Running surface and current collector for the wheels of a small 12 V model locomotive on 9 mm gauge track.

Requirements:
- Tread 7.8 mm in diameter; wheel 2.1 mm wide overall; flange no deeper than 0.9 mm.
- An insulating plastic centre, 6.88 mm across with a tapered lead-in, is pressed in from the outer face. It must stop with its rim 0.3 mm from the tyre's back, and stay put.
- A sprung wiper 0.6 mm wide rubs on the back, about 4 mm from the axis.
- Rail and wiper contact must stay good in a dry living room.
- Eight per engine, 80,000 a year.

The tyre has to conduct, wear slowly and be round, and 80,000 a year suits bar work. It is turned from free-cutting brass in one chucking and plated.

The flange is 9 mm across, so it stands 0.6 mm deep, and it is 0.5 mm thick. A 0.25 mm radius joins it to the tread, which tapers by 0.08 mm in radius toward the outside to help the wheel centre itself.

The bore is 6.8 mm, so the centre goes in 0.08 mm tight. A lip 0.3 mm thick, with a 6 mm opening, stops it at the right depth, and a small radius in that corner matches the centre's lead-in. The lip also widens the back to a flat ring from 3 to 4.5 mm radius, where the wiper runs. The ring under the tread is still about 0.46 mm thick just inside its rounded outer edge.

The part in CadQuery (millimetres):

```python
"""Tyre. Origin: the middle of its back; +z points to the outer face."""

import cadquery as cq

FLANGE_R = 4.5
TREAD_R = 3.9
CENTRE_R = 3.4
TYRE_W = 2.1
FLANGE_W = 0.5
LIP_R = 3
LIP_T = 0.3


def turned(profile):
    """A revolved profile of (radius, height), or (radius, height, fillet), about the Z axis."""
    points = [p[:2] for p in profile]
    half = cq.Sketch().polygon(points + points[:1])
    for p in profile:
        if len(p) == 3:
            corner = cq.selectors.NearestToPointSelector((p[0], p[1], 0))
            half = half.reset().vertices(corner).fillet(p[2])
    return cq.Workplane("XZ").placeSketch(half.reset()).revolve(360, (0, 0, 0), (0, 1, 0))


TYRE_PROFILE = [(LIP_R, 0), (FLANGE_R, 0), (FLANGE_R, FLANGE_W - 0.2, 0.2), (TREAD_R + 0.04, FLANGE_W, 0.25), (TREAD_R - 0.04, TYRE_W, 0.15), (CENTRE_R, TYRE_W),
                (CENTRE_R, LIP_T, 0.2), (LIP_R, LIP_T)]

result = turned(TYRE_PROFILE)
```
